- Closes one slot of a motor armature and keeps the wires in at 1,500 rpm.
- The slot, by distance from the shaft's centre: roof at 58.5, where it is 6.2 wide; 5.8 wide at 56. A 2 mm mouth opens through the roof to the core's surface at 60.
- A 0.25 mm insulating liner covers both flanks up to the roof and stands 2.5 out of each end of the 95 mm core.
- Below lie 24 copper wires of 1.32 mm, which want all the depth they can get. At full speed they push outward with about 34 N.
- At least 2 mm of surface must separate copper from bare iron; 165 V.
- Up to 155 °C, then varnished in place.
- 82,000 a year.

The piece must insulate, stay stiff at 155 °C and cost very little, since 41 go into each motor. Glass-fabric phenolic laminate of a class F (155 °C) grade does that, and a constant section can be sawn from sheet with no mould.

The thickness is 2.5 mm. The liner runs up both flanks of the wedge, so that thickness is also the path from copper to the iron at the roof. It passes the 2 mm needed and leaves the remaining depth to the wires.

The sides follow the slot: 5.2 mm wide at the bottom and 5.6 mm at the top, which lets it slide between the liner's two sides. The mouth is only 2 mm wide, so each tooth tip overlaps the wedge by 1.8 mm and takes the 34 N. It is 100 mm long, as long as the liner, so the wires are covered where they leave the core. Varnish fixes it.

The part in OpenSCAD (millimetres):

```openscad
// Slot wedge. Driven in between the liner's two sides, so that insulation lies all round the winding.

$fn = 96;

SHEET_T = 0.5;
SHEETS = 190;
CORE_L = SHEETS * SHEET_T;
SLOTS = 41;
TOOTH_W = 2.8;
SLOT_TOP = 58.5;
SLOT_PITCH = 360 / SLOTS;
SLOT_SLOPE = SLOT_PITCH / 2;
LINER_T = 0.25;
LINER_CUFF = 2.5;
LINER_PLAY = 0.02;
WEDGE_T = 2.5;  // the liner laps the wedge's flanks by this much, which is the winding's creepage to the iron

// The teeth have parallel sides, so the slot widens outward.
function slot_half_width(x, inset = 0) =
    x * tan(SLOT_SLOPE) - (TOOTH_W / 2 + inset) / cos(SLOT_SLOPE);

// The corners of the slot between two radii.
function slot_band(first, last, inset) = [
    for (corner = [[first, -1], [last, -1], [last, 1], [first, 1]])
        [corner[0], corner[1] * slot_half_width(corner[0], inset)]
];

COIL_LINED = LINER_T + 2 * LINER_PLAY;
WEDGE_SECTION = slot_band(SLOT_TOP - WEDGE_T, SLOT_TOP, COIL_LINED);

module wedge() {
    linear_extrude(height = CORE_L + 2 * LINER_CUFF, center = true)
        polygon(WEDGE_SECTION);
}

wedge();
```
